- Job: hangs the flat floor pan of a wheeled robot under its welded steel frame.
- Above: the flat underside of a 40 mm square steel tube, wall 2 mm. This joint is never parted.
- Below: the pan, 4.76 mm thick, with a 6.6 mm hole on the post's axis. Its top lies 120 mm under the tube. The pan comes off for service, from below.
- Pull: 1.1 kN, when somebody steps on the pan's outer edge.
- Sideways: the robot can push against a wall with 800 N at pan level. Assume that two posts take it all, 400 N each.
- Outdoors, with spray from the road.
- 16 a year.

The upper joint is permanent and the tube is steel, so the post is S235 bar, welded to the tube and coated with the frame. The lower joint must open from below, so that end is tapped M6, 18 deep.

The sideways push sets the diameter. 400 N at 120 mm bends the welded root with 48 N m. A 12 mm bar would see 283 N/mm², more than S235 bears. At 20 mm it is 61, which leaves room for the weld. The pull of 1.1 kN adds only about 4 N/mm².

The bar is faced to 120 mm in the lathe, since eight posts must hold one flat pan, and both ends get a chamfer of 0.5. Nothing else is needed: no flange, and no thread at the welded end.

The part in CadQuery (millimetres):

```python
"""Pan post."""

import cadquery as cq

SKIRT_Z = 130
FRAME_Z = 250
PAN_POST_D = 20
PILLAR_TAP = 18
LEAD_IN = 0.5

d = PAN_POST_D
length = FRAME_Z - SKIRT_Z

result = (
    cq.Workplane("XY")
    .circle(d / 2)
    .extrude(length)
    .edges("%CIRCLE")
    .chamfer(LEAD_IN)
    .faces("<Z")
    .workplane()
    .hole(6, PILLAR_TAP)
)
```
